In a robot arm's elbow joint, a crossed roller bearing of 100 mm outside diameter stands 0.03 mm proud of the housing's face, so that it can be clamped. Design the ring that holds its outer race and keeps dust out. The race's land runs inward to 92 mm; the inner race, which turns, is 83.7 mm across.

Measured outward from the face:
- a rotating neck of 78 mm passes through
- a collar turning with it begins at 3.5 mm, with an 85 mm bore
- a band of 115 mm bore turns round the outside

The housing has eight M3 threads on 106 mm. A sideways push can tilt the joint with 230 N m. The air carries oil mist and chips; 100 a year.

The ring has two jobs in very little depth: press on the race and carry a seal. I turn it from C45 steel, since its flange may be only 3 mm thick.

The flange is 114 mm across, 0.5 mm clear of the band, and stops 0.5 mm short of the collar. It bears on the race outside 92 mm. Inside that it is relieved by 0.6 mm, so it can't touch the turning race.

A seal groove needs more depth, so a nose of 83 mm reaches 5 mm out, into the collar's bore with 1 mm to spare. Its 78.5 mm bore holds a groove 2 mm wide and 80.5 mm across. That leaves 1.25 mm for an O-ring of 1.5 mm cord, a squeeze of 17%.

Eight M3 screws are countersunk flush. The tilt pushes the race against the flange at about 96 mm, with up to 4 x 230/(8 x 0.096) = 1.2 kN for each screw. The flange pries on its rim at 114 mm, so the worst screw takes up to 1.2 x (114 - 96)/(114 - 106) = 2.7 kN. The screws must be of class 10.9, which bears 3.3 kN with a countersunk head; 8.8 bears only 2.3 kN.

CAD program (CadQuery, mm):

```python
"""Elbow retainer. z = 0 is the housing's face, and outward is -z."""

import cadquery as cq

CLEARANCE = {2.5: 2.9, 3: 3.4, 4: 4.5, 5: 5.5, 6: 6.6, 8: 9, 10: 11}  # ISO 273 medium
SUNK_HEAD = 2.24  # ISO 10642, times the thread
SEAL_DEPTH = 1.25
SEAL_W = 2
RETAINER_H = 5

# the elbow
neck, head = 78, 85  # its output's dovetail
shoulder = 92  # of the output bearing
retainer_t = 3
count, m, pcd, start = 8, 3, 106, 22.5  # a circle of screws
retainer_d = 2 * 58 - 2  # the flange's diameter. It lies inside the turning band

SEAL_Z = -(0.6 + RETAINER_H) / 2


def retainer_section():
    """The half section as (radius, z). z = 0 lies on the output bearing."""
    bore, groove, nose = (neck + 0.5) / 2, neck / 2 + SEAL_DEPTH, (head - 2) / 2
    rim, t, c = retainer_d / 2, retainer_t, 0.3
    low, high = SEAL_Z - SEAL_W / 2, SEAL_Z + SEAL_W / 2
    return [(bore, c - RETAINER_H), (bore + c, -RETAINER_H), (nose, -RETAINER_H), (nose, -t),
            (rim - c, -t), (rim, c - t), (rim, -c), (rim - c, 0),
            (shoulder / 2, 0), (shoulder / 2, -0.6), (bore, -0.6),
            (bore, high), (groove, high), (groove, low), (bore, low)]


outer_face = cq.Workplane(cq.Plane(origin=(0, 0, -retainer_t), xDir=(1, 0, 0), normal=(0, 0, -1)))

ring = (
    cq.Workplane("XZ")
    .polyline(retainer_section())
    .close()
    .revolve(360, (0, 0, 0), (0, 1, 0))
    .copyWorkplane(outer_face)
    .polarArray(pcd / 2, start, 360, count)
    .cskHole(CLEARANCE[m], SUNK_HEAD * m, 90)
)

result = ring
```
